This housing joins motor to gears in the fixed beam inside a conveyor's drum motor. From the stator casing's face, with a 184 x 5 mm spigot bore and M10 threads at 45° on a 208 mm circle, a 6207 (72 x 17 mm) on the axis and a 6305 (62 x 17 mm) 75 mm below it both start at 17 mm; a 121 mm wheel on the lower shaft turns between 44 and 66 mm; and the gear carrier's face lies at 69 mm, with M10 bolts on a 144 mm circle, 15° below and 55° above the horizontal on each side, and 8 mm dowels 20° above it. The motor's air gap is 0.35 mm, a starting motor loads the 6207 with 4.3 kN, bending reaches 480 N m and torque 900 N m, and oil must pass between motor and gears; 1,500 a year.

Rotor and countershaft must stay in line with the stator and with each other. Both bearings therefore go in from the motor's side, and their seats are bored in one set-up with the 183.98 mm spigot. 

The housing is grey iron, sand cast without a core: cast hollows open toward one face or the other, with 1.5° of draft. A 9 mm web closes the motor. From it rises a wall, 8 mm thick and 152 mm across at the top. The 121 mm wheel would cut through a full ring, so the wall is a horseshoe, open below, and the boss round the lower bearing stops 4 mm short of the wheel.

Bosses in the wall take four M10 threads and two dowels, which fix the carrier's bearing bore relative to these seats. Three 10 mm holes in the web let oil pass to and from the motor, and a 16 mm hole on top vents the gears' room.

CAD program (CadQuery, mm):

```python
"""Gear housing. Origin in the face that lies on the stator casing. Both bearings go in from that side, so that their seats are bored with the spigot."""

import math
import cadquery as cq

face_length = 600
gear_pad_depth = 44
first_module = 2
rotor_pinion_teeth = 16
wheel_teeth = 59
gear_centres = first_module * (rotor_pinion_teeth + wheel_teeth) / 2
ring_width = 32
output_neck_length = 2
wheel_width = 22
wheel_hub_length = 10
spacer_length = 10
roller_bearing = (30, 62, 20)
counter_bearing = (25, 62, 17)
rotor_pinion_width = 26
pinion_neck_length = 3
bore_clip = (2, 65, 2.15, 7.3, 5.5, 2.5, 8.1)
rotor_bore_clip = (2.5, 75, 2.65, 7.8, 6.4, 3, 9.6)
cast_draft, cast_stock, cast_fillet = 1.5, 2.5, 3
flange_d, flange_thickness, spigot_d, spigot_play, spigot_length, spigot_bore = 202, 14, 184, 0.02, 4, 168  # H7/j6
lug_count = 4
lug_circle = 208
lug_d = 24
frame_thread_depth = 19
spot_face_d, spot_face_depth, seat_lead, runner_flat, runner_pad = 30, 2, 1, 102, 36
wall_d, wall_thickness, housing_web, housing_parting, gear_vent_d = 152, 8, 9, 6, 16
rotor_boss_d, rotor_shoulder_d, counter_boss_d, counter_shoulder_d, nose_d = 88, 64, 78, 55, 90
drain_d, drain_circle, drain_angles = 10, 112, (-35, 90, 215)
carrier_bolt_circle, carrier_bolt_angles, dowel_angles = 144, (-15, 55, 125, 195), (20, 160)
dowel_d = 8
dowel_press = 0.02
dowel_depth = 11
dowel_boss_d = 18
clip_edge = 7
rib_thickness = 7
casing_length = 250
rotor_front_bearing = (35, 72, 17)
rear_boss_length = 25
clearance = {3: 3.4, 4: 4.5, 5: 5.5, 6: 6.6, 10: 11}
pitch = {2.5: 0.45, 3: 0.5, 4: 0.7, 5: 0.8, 6: 1, 10: 1.5}
face_z = face_length / 2
casing_z = casing_length / 2
ring_z = face_z - gear_pad_depth - ring_width
output_pinion_z = ring_z - 1
roller_bearing_z = output_pinion_z - output_neck_length - roller_bearing[2]
carrier_z = roller_bearing_z - clip_edge
wheel_z = roller_bearing_z - wheel_hub_length - wheel_width
counter_bearing_z = wheel_z - spacer_length - counter_bearing[2]
housing_web_z = wheel_z - 4
rotor_pinion_z = wheel_z - (rotor_pinion_width - wheel_width) / 2
rotor_nose_z = rotor_pinion_z - pinion_neck_length
rotor_front_z = rotor_nose_z - 5 - rotor_front_bearing[2]


def tan(degrees):
    return math.tan(math.radians(degrees))


def polar(radius, degrees):
    return (radius * math.cos(math.radians(degrees)), radius * math.sin(math.radians(degrees)))


def spaced(count, start=0):
    return [start + 360 * k / count for k in range(count)]


def turned(*corners):
    """A round piece, from half its section through corners (r, z)."""
    return cq.Workplane("YZ").polyline(corners).close().revolve(360, (0, 0), (0, 1))


def drilled(d, depth, thread=0, thread_depth=0, point=118):
    """The room of a blind hole below z = 0, with the drill's point and, if tapped, the thread at its major diameter."""
    mouth = [(thread / 2, 0), (thread / 2, -thread_depth), (d / 2, -thread_depth)] if thread else [(d / 2, 0)]
    return turned((0, 0), *mouth, (d / 2, -depth), (0, -depth - d / 2 / tan(point / 2)))


def tapped(d, depth):
    return drilled(round(d - pitch[d], 1), depth + 3 * pitch[d], d, depth)


def kinks(face):
    """The corners of a face's outline that are still sharp."""
    ends = [(edge.positionAt(t), edge.tangentAt(t)) for edge in face.Edges() for t in (0, 1)]
    found = []
    for vertex in face.Vertices():
        ways = [way for end, way in ends if (end - vertex.Center()).Length < 1e-4]
        if ways[0].cross(ways[1]).Length > 0.01:
            found.append(vertex)
    return found


def rounded(sketch, radius):
    """The faces of a sketch with their corners rounded, from left to right."""
    faces = [face.fillet2D(radius, kinks(face)) for face in sketch.clean()]
    return sorted(faces, key=lambda face: face.Center().x)


def drafted(plan, start, end, angle=cast_draft):
    """A cast piece from the height start to the height end, toward which it narrows; plan gives its faces for an inset."""
    inset = abs(end - start) * tan(angle)
    solids = [
        cq.Solid.makeLoft([wide.outerWire().translate((0, 0, start)), narrow.outerWire().translate((0, 0, end))], True)
        for wide, narrow in zip(plan(0), plan(inset))
    ]
    return cq.Workplane(obj=cq.Compound.makeCompound(solids))


counter_axis = (0, -gear_centres)
lug_angles = spaced(lug_count, 180 / lug_count)
carrier_bolts = [polar(carrier_bolt_circle / 2, angle) for angle in carrier_bolt_angles]
dowels = [polar(carrier_bolt_circle / 2, angle) for angle in dowel_angles]
lugs = [polar(lug_circle / 2, angle) for angle in lug_angles]
drains = [polar(drain_circle / 2, angle) for angle in drain_angles]
housing_top, housing_boss = carrier_z - casing_z, housing_web_z - casing_z
housing_seats = [
    ((0, 0), rotor_front_z - casing_z, rotor_front_bearing, rotor_bore_clip, rotor_shoulder_d),
    (counter_axis, counter_bearing_z - casing_z, counter_bearing, bore_clip, counter_shoulder_d),
]
top, floor = housing_top + cast_stock, flange_thickness - housing_web
grow, spigot_end = (top - flange_thickness) * tan(cast_draft), -spigot_length - cast_stock
bosses = ((lug_d, carrier_bolts), (dowel_boss_d, dowels), (counter_boss_d, [counter_axis]))


def flange_plan(inset):
    """A flange with ears for the casing's bolts and a nose for the countershaft's boss."""
    sketch = cq.Sketch().circle(flange_d / 2 - inset)
    sketch = sketch.push(lugs).circle(lug_d / 2 - inset)
    sketch = sketch.push([counter_axis]).circle(nose_d / 2 - inset)
    return rounded(sketch, 2 * cast_fillet + inset)


def wall_plan(inset):
    """The outside of the wall and its bosses, at the flange."""
    sketch = cq.Sketch().circle(wall_d / 2 + grow - inset)
    for d, places in bosses:
        sketch = sketch.push(places).circle(d / 2 + grow - inset)
    return rounded(sketch, 2 * cast_fillet + inset)


def pocket_plan(inset):
    """The pockets between the wall, the bosses and the ribs, at the top."""
    sketch = cq.Sketch().circle(wall_d / 2 - wall_thickness - inset)
    for d, places in (*bosses, (rotor_boss_d, [(0, 0)])):
        sketch = sketch.push(places).circle(d / 2 + inset, mode="s")
    for angle in dowel_angles:
        sketch = sketch.push([polar(wall_d / 2, angle)]).rect(wall_d, rib_thickness - 2 + 2 * inset, angle, mode="s")
    return rounded(sketch, 5 - inset)


def eared_flange(parting):
    """A cast flange, drafted from the parting, with a pad for the runner."""
    x, half = runner_flat + cast_stock, runner_pad / 2
    flange = drafted(flange_plan, parting, flange_thickness).union(drafted(flange_plan, parting, 0))
    for height in (flange_thickness - parting, -parting):
        pad = (
            cq.Workplane(origin=(0, 0, parting))
            .polyline([(x - half, -2 * half), (x, -half), (x, half), (x - half, 2 * half)])
            .close()
            .extrude(height, taper=cast_draft)
        )
        flange = flange.union(pad)
    return flange


def bearing_seat(bearing, clip, shoulder_d, reach):
    """The room of a bearing on z = 0 that goes in from below: relieved mouth, lead-in, circlip groove, seat, shoulder, and a bore up to reach."""
    seat, groove, width = bearing[1] / 2, clip[1] / 2, bearing[2]
    return turned(
        (0, -rear_boss_length), (seat + seat_lead, -rear_boss_length), (seat + seat_lead, -clip_edge), (seat, seat_lead - clip_edge), (seat, -clip[2]), (groove, -clip[2]), (groove, 0), (seat, 0),
        (seat, width), (shoulder_d / 2, width), (shoulder_d / 2, reach), (0, reach),
    )


def wheel_room():
    """The room of the wheel, which leaves the carrier's bolt bosses standing."""
    r, lean = lug_d / 2 + 0.5, (top - housing_boss) * tan(cast_draft)
    room = (
        cq.Workplane(origin=(0, carrier_bolts[0][1] - flange_d / 2, top))
        .rect(flange_d, flange_d)
        .extrude(housing_boss - top, taper=cast_draft)
    )
    for x, y in carrier_bolts:
        boss = turned((0, housing_boss), (r + lean, housing_boss), (r, top), (0, top))
        room = room.cut(boss.translate((x, y, 0)))
    return room.faces("<Z").edges("%CIRCLE").fillet(cast_fillet)


def housing_casting():
    """A plate that closes the motor, two bearing bosses, and a horseshoe wall round the pinion that carries the gear carrier."""
    casting = (
        eared_flange(housing_parting)
        .union(drafted(wall_plan, flange_thickness, top))
        .cut(drafted(pocket_plan, top, flange_thickness))
    )
    # the feet of the wall, the bosses and the ribs
    floors = [face for face in casting.faces("|Z").vals() if abs(face.Center().z - flange_thickness) < 0.01]
    feet = [edge for face in floors for wire in face.innerWires() or [face.outerWire()] for edge in wire.Edges()]
    casting = casting.newObject(feet).fillet(cast_fillet)

    hollow = turned((0, housing_boss), (rotor_boss_d / 2 + 4, housing_boss), (wall_d / 2 - wall_thickness - 10, top), (0, top))
    casting = casting.cut(hollow.edges("<Z").fillet(cast_fillet)).cut(wheel_room())

    spigot = (spigot_d - spigot_play) / 2
    casting = casting.union(turned(
        (spigot_bore / 2 - 2, 0), (spigot_bore / 2 - 2, -spigot_length), (spigot - 0.5, -spigot_length), (spigot, 0.5 - spigot_length), (spigot, 0),
    ))
    bore = turned((0, spigot_end), (spigot_bore / 2, spigot_end), (spigot_bore / 2 - 1, floor), (0, floor))
    return casting.cut(bore.edges(">Z").fillet(4))


# the carrier's face and the runner's flat
housing = housing_casting().intersect(cq.Workplane().box(2 * runner_flat, 2 * flange_d, 2 * housing_top))

for (x, y), z, bearing, clip, shoulder_d in housing_seats:
    housing = housing.cut(bearing_seat(bearing, clip, shoulder_d, housing_boss - z).translate((x, y, z)))

housing = (
    housing.copyWorkplane(cq.Workplane(origin=(0, 0, flange_thickness + 10)))
    .pushPoints(lugs)
    .cboreHole(clearance[10], spot_face_d, spot_face_depth + 10)
    .pushPoints(drains)  # oil passes between the gears' room and the motor's
    .hole(drain_d)
)

# vents the gears' room, where the wheel dips and carries oil up to the pinion
gear_vent = (
    cq.Workplane("XZ", origin=(0, wall_d / 2, wheel_z + wheel_width / 2 - casing_z))
    .circle(gear_vent_d / 2)
    .extrude(3 * wall_thickness / 2, both=True)
)
housing = housing.cut(gear_vent)

for x, y in carrier_bolts:
    housing = housing.cut(tapped(10, frame_thread_depth).translate((x, y, housing_top)))
for x, y in dowels:
    housing = housing.cut(drilled(dowel_d - dowel_press, dowel_depth, point=140).translate((x, y, housing_top)))

result = housing
```
